The case of a toy's foot drive holds a motor and three gears. 400,000 a year.

Datum: motor axis, x back, y up; depths from the open rim, which a cover closes.

- Motor: 20.1 mm high, 15.1 mm over its flats, from 4.7 to 29.7 mm deep, with solder tags at the back.
- First gear: at (10.9, 2.7), 18.6 mm across, 0.9 to 7.2 mm deep.
- Second gear: at (21.7, 6.0), 18.6 mm across, 4.2 to 11.8 mm deep.
- Both run on 2 mm steel pins, 18 mm long, that stand 1 mm proud of the rim.
- Axle: 2.5 mm, at (25, −4.5), 190 rpm. Its gear is 17.2 mm across, and a 3.5 mm collar ends 14.8 mm deep. The floor is 11 mm below.
- Foot: 2.5 mm pegs at (−10.8, 2) and (13, 17.7) enter 4 mm from both sides.
- Peak axle torque is 35 mN·m. Grease stays in.

The axle turns slowly under light load, so it can run straight in the plastic. That points to acetal, which slides well on steel and saves two bushes. The case is moulded as an open box that draws off its core toward the rim.

The walls are 1.1 mm, because the axle is only 11 mm up. Even so, the drafted rim comes within 0.8 mm of the floor. A cup in the far wall takes the motor's rear with 0.1 to 0.2 mm of play all round, and has a window for the tags. Its inside follows the can: a 20.3 mm round with flats 15.3 mm apart, drafted toward the rim. A plain pocket with 5 mm corners would overlap the can's edges, where the flats meet the round, by 0.12 mm, and the motor would jam. The round leaves nearly 0.9 mm of wall at those edges.

Three posts rise to 0.2 mm below the gears and the axle's collar, and act as thrust faces. The gear pins are pressed into the last 3 mm of their holes. Above that the holes are wider, so the pins start easily. The axle's bore is 2.6 mm and runs through nearly 10 mm of post, which keeps the wheel from wobbling.

Three screw bosses take the cover, and two tubes take the foot's pegs.

CAD program (CadQuery, mm):

```python
"""Gear case.

The origin lies on the ankle's axis, and the motor's axis is at (-11, -21.5); x runs back and y up. The rim is at z = 0, and the finished case reaches down to negative z.
"""

import math
import cadquery as cq

RIB_DRAFT = 0.7
HOLE_DRAFT = 0.75
DRAFT = 1
ROOF = 40  # bosses and ribs run on until they meet the shell
PIN_PLAY = 0.1
LEAD_IN = 0.4
PILOT_D = 1.8
BOSS_D = 4.6
ANKLE_Z = 37


def turn(point, angle, about=(0, 0)):
    """A point of the plane, turned about the origin and set down at about."""
    c, s = math.cos(math.radians(angle)), math.sin(math.radians(angle))
    return point[0] * c - point[1] * s + about[0], point[0] * s + point[1] * c + about[1]


def bearing(a, b):
    """The direction from a to b in degrees."""
    return math.degrees(math.atan2(b[1] - a[1], b[0] - a[0]))


def corner(a, to_a, b, to_b):
    """The point at these distances from a and b, left of the line from a to b."""
    d = math.dist(a, b)
    return turn((to_a, 0), bearing(a, b) + math.degrees(math.acos((to_a**2 + d**2 - to_b**2) / (2 * to_a * d))), a)


MODULE = 0.5
STAGES = [(9, 36, 0.45), (9, 36, 0.45), (11, 33, 0.35)]  # teeth of pinion and wheel, profile shift: 48 to 1
CENTRES = [MODULE * (a + b) / 2 for a, b, _ in STAGES]
WHEEL_D = 22
AXLE_D, PRESS = 2, 0.05  # every pressed seat is knurled as well
JOURNAL, AXLE_COLLAR = 2.5, (3.5, 0.8)  # the drive axle between its wheels, and its collar under the output gear
GEAR_PIN = 18
GEAR_PIN_SEAT = 3
AXLE = (14, WHEEL_D / 2 - ANKLE_Z)
MOTOR = (-11, -21.5)
FIRST = turn((CENTRES[0], 0), 14, MOTOR)
SECOND = corner(FIRST, CENTRES[1], AXLE, CENTRES[2])
MOTOR_FACE = 7.1
MOTOR_LONG = 25
MOTOR_D = 20.1
MOTOR_FLATS = 15.1
MOTOR_PLAY = 0.2
FIRST_Z = (4.6, 9.3, 10.9)
SECOND_Z = (0, 5, 7.6)
OUTPUT_Z = (-2.2, 0.7, 4.2)
COLLAR_Z = OUTPUT_Z[0] - AXLE_COLLAR[1]
BOX = [(-18.7, -31.7), (3.5, -32.2), (9, -34.8), (19, -34.8), (23, -30.5), (23, -22), (20.5, -18.5), (20.5, -12.3), (15, -5.8), (6.5, -5.8),
       (-3.5, -8.8), (-8, -11.3), (-18.7, -11.3)]  # room inside the gearbox
BOX_WALL, BOX_Z = 1.1, 11.8
BOX_SCREWS, BOX_MOUNTS, MOUNT_D = [(0.4, -30.8), (13, -3.3), (-9.5, -8.3)], [(-21.8, -19.5), (2, -3.8)], 2.8


def slope(height, draft=DRAFT):
    return abs(height) * math.tan(math.radians(draft))


def pin(at, z0, z1, d, draft=DRAFT):
    """A round boss or core pin: d across at z0, wider toward z1."""
    plane = cq.Plane((*at, z0), (0.6, 0.8, 0), (0, 0, z1 - z0))
    return cq.Solid.makeCone(d / 2, d / 2 + slope(z1 - z0, draft), abs(z1 - z0)).moved(plane.location)


def prism(wire, z0, draft=RIB_DRAFT):
    """The wire's outline at z0, wider toward the rim."""
    return cq.Workplane("XY").add(wire).toPending().extrude(-z0, taper=-draft).translate((0, 0, z0))


def rounded(width, height, radius):
    return cq.Sketch().rect(width, height).vertices().fillet(radius)


def from_rim(z):
    """The gear case is drawn from its rim down."""
    return z - BOX_Z


floor, cup = from_rim(-BOX_Z), from_rim(MOTOR_FACE - MOTOR_LONG) - MOTOR_PLAY / 2
under, cup_under = floor - BOX_WALL, cup - BOX_WALL
room = cq.Wire.makePolygon(BOX, close=True)
room = room.fillet2D(1.5, room.Vertices())

# outside
grow = 2 * BOX_WALL + MOTOR_PLAY
case = prism(room.offset2D(BOX_WALL, "intersection")[0], under).union(
    cq.Workplane("XY", origin=(*MOTOR, cup_under))
    .placeSketch(rounded(MOTOR_FLATS + grow, MOTOR_D + grow, 6.1))
    .extrude(under + 0.5 - cup_under, taper=-DRAFT)
)
for at in BOX_SCREWS:
    case = case.union(pin(at, under + 0.3, 0, BOSS_D))
for at in BOX_MOUNTS:
    case = case.union(pin(at, floor, 0, MOUNT_D + 2.2))
for at in BOX_SCREWS:
    case = case.cut(pin(at, -9, under - 1, 2))
for at in (FIRST, SECOND):
    case = case.cut(pin(at, -GEAR_PIN - 0.2, under - 1, 2))
for at in BOX_MOUNTS:
    case = case.cut(pin(at, from_rim(0) - 0.6, under, MOUNT_D - 0.4))
# window for the motor's tags
case = case.cut(cq.Workplane("XY", origin=(*MOTOR, cup_under - 1)).placeSketch(rounded(13.4, 10, 2)).extrude(3))

# inside
motor_cup = (
    cq.Workplane("XY", origin=(*MOTOR, cup))
    .rect(MOTOR_FLATS + MOTOR_PLAY, 2 * MOTOR_D)
    .extrude(floor + 0.5 - cup, taper=-DRAFT)
    .intersect(cq.Workplane(obj=pin(MOTOR, cup, floor + 0.5, MOTOR_D + MOTOR_PLAY)))
)  # the cup is round with two flats, as the can is
inside = prism(room, floor).union(motor_cup)
for at, z, d in ((FIRST, FIRST_Z[0], AXLE_D), (SECOND, SECOND_Z[0], AXLE_D), (AXLE, COLLAR_Z, JOURNAL)):
    inside = inside.cut(pin(at, from_rim(z - 0.2), -ROOF, d + 2 * BOX_WALL))
for at in BOX_SCREWS:
    inside = inside.cut(pin(at, 0, floor - 0.5, BOSS_D - 0.1, RIB_DRAFT))
case = case.cut(inside)

# seats of the gear pins
for at in (FIRST, SECOND):
    case = case.cut(cq.Workplane("XY", origin=(*at, 1 - GEAR_PIN)).circle((AXLE_D - PRESS) / 2).extrude(GEAR_PIN - 1))
    case = case.cut(pin(at, 1 + GEAR_PIN_SEAT - GEAR_PIN, 0, AXLE_D + 0.05))

# bore of the drive axle, with its chamfer
bore = JOURNAL + PIN_PLAY
bore_z = from_rim(COLLAR_Z - 0.2) + 0.2
case = case.cut(cq.Workplane("XY", origin=(*AXLE, floor - 2)).circle(bore / 2).extrude(2 - floor))
case = case.cut(pin(AXLE, bore_z + 0.1, bore_z - LEAD_IN - 0.1, bore + 2 * (LEAD_IN + 0.1), -45))

# screw holes, cored from the rim
for at in BOX_SCREWS:
    case = case.cut(pin(at, 1, -7.8, PILOT_D + 0.08, -HOLE_DRAFT))
for at in BOX_MOUNTS:
    case = case.cut(pin(at, from_rim(0) + 0.6, 1, MOUNT_D - 0.4))

result = case
```
